- Closes the top of a robot's neck over the tilt gears. It turns with the neck, while the head nods in front of it.
- Datum: where the turning and nodding axes cross.
- Support: the top edges of two 5 mm plates, 24 mm up and 17.5 mm to each side, each with an M2.5 thread.
- Inside: the large gear reaches 45 mm from the datum. The small one under it reaches 34 mm from the upright axis and ends at −51 mm, inside the cover below.
- An arm, 29 mm wide and 24 mm thick, leaves forwards and swings from 13° down to 23° up. A curved shield, 25 mm wide and with a 48.5 mm outside radius, rides on it. The shield's 3 mm foot lies on the arm.
- Below: a fixed round cover, 103 mm in diameter, ends at −50 mm.
- The head comes to 77 mm from the upright axis. 25 mm must stay free.
- The cap goes on from above, over the arm. Fingers must not reach the gears through any opening.
- 100 a year, visible.

The shield swings about one axis and the cap turns about the other, so a dome centred on both keeps its gap constant. The outside radius is 51.5 mm, in line with the cover below. A 2 mm wall leaves 1 mm to the shield. Below the axis a straight skirt runs to −48.5 mm, 1.5 mm above the cover.

The front slot is 31 mm wide, 1 mm more than the arm on each side. It is open at the bottom so that the cap drops over the arm. It reaches 35 mm up, which clears the shield's foot by about 2 mm at the upper stop. On both sides of the slot a 2 mm web runs inward, and bars the straight way to the gears beside the arm. As drawn, that is not enough: the webs end with the skirt at −48.5 mm, and the small gear at −51 mm. A finger put in under the arm can dip below a web and touch its teeth, so the need is missed. Both webs must run on down to −65 mm, 1 mm clear of the inside of the cover below. A jointed test finger must then fail to reach the gears with the arm at its upper stop.

Two 9 mm bosses stand on the plates. Their screw heads sit in deep counterbores, 4 mm above the plates, out of sight from the front.

Inner webs and bosses in a dome need a complex mould. Sintered PA12 needs none, and is painted.

The part in build123d (millimetres):

```python
"""Neck cap."""

from build123d import *

RIB_D = 103
NECK_TOP = 965
COVER_WALL = 2
CLEAR = {2.5: 2.9, 3: 3.4, 4: 4.5, 5: 5.5, 6: 6.6}  # ISO 273 medium
THICK = 5
YOKE_W = 30
TILT_Z = 1015
CHEEK_R = 25
CHEEK_FLAT = 24
CHEEK_X = YOKE_W / 2 + THICK
CAP_Z, CAP_SLOT_W, CAP_SLOT_UP, CAP_BOSS_D, CAP_SEAT, CAP_M, CAP_COUNTERBORE = NECK_TOP + 1.5, 31, 35, 9, 4, 2.5, 5.4
LOW, HIGH = (Align.CENTER, Align.CENTER, Align.MIN), (Align.CENTER, Align.CENTER, Align.MAX)
CUT = Mode.SUBTRACT
SIDES = (1, -1)

r, skirt = RIB_D / 2, TILT_Z - CAP_Z
bosses = [(s * (CHEEK_X - THICK / 2), 0, CHEEK_FLAT) for s in SIDES]
with BuildPart() as cap:
    with BuildSketch(Plane.XZ):
        Circle(r)
        Circle(r - COVER_WALL, mode=CUT)
        Rectangle(r, r, align=(Align.MIN, Align.MIN), mode=Mode.INTERSECT)
        with Locations((r, 0)):
            Rectangle(COVER_WALL, skirt, align=(Align.MAX, Align.MAX))
    revolve(axis=Axis.Z)
    with BuildPart():
        with Locations(*bosses):
            Cylinder(CAP_BOSS_D / 2, r, align=LOW)
        Sphere(r - COVER_WALL / 2, mode=Mode.INTERSECT)
    with BuildPart():  # a web on each side of the slot, between it and the gears; it must run further down
        with BuildSketch(Plane.XZ.offset(CHEEK_R + 1)) as webs:
            with Locations((0, -skirt)):
                Rectangle(CAP_SLOT_W + 2 * COVER_WALL, skirt + CAP_SLOT_UP - 1, align=(Align.CENTER, Align.MIN))
        Sphere(r - COVER_WALL / 2)
        Cylinder(r - COVER_WALL / 2, skirt, align=HIGH)
        extrude(webs.sketch, amount=r, mode=Mode.INTERSECT)
    with Locations(*bosses):
        Cylinder(CLEAR[CAP_M] / 2, r, align=LOW, mode=CUT)
        with Locations((0, 0, CAP_SEAT)):
            Cylinder(CAP_COUNTERBORE / 2, r, align=LOW, mode=CUT)
    with BuildSketch(Plane.XZ.offset(CHEEK_R)):  # slot for the tilt arm
        with Locations((0, CAP_SLOT_UP)):
            RectangleRounded(CAP_SLOT_W, 2 * r, 1, align=(Align.CENTER, Align.MAX))
    extrude(amount=r, mode=CUT)

result = cap.part
```
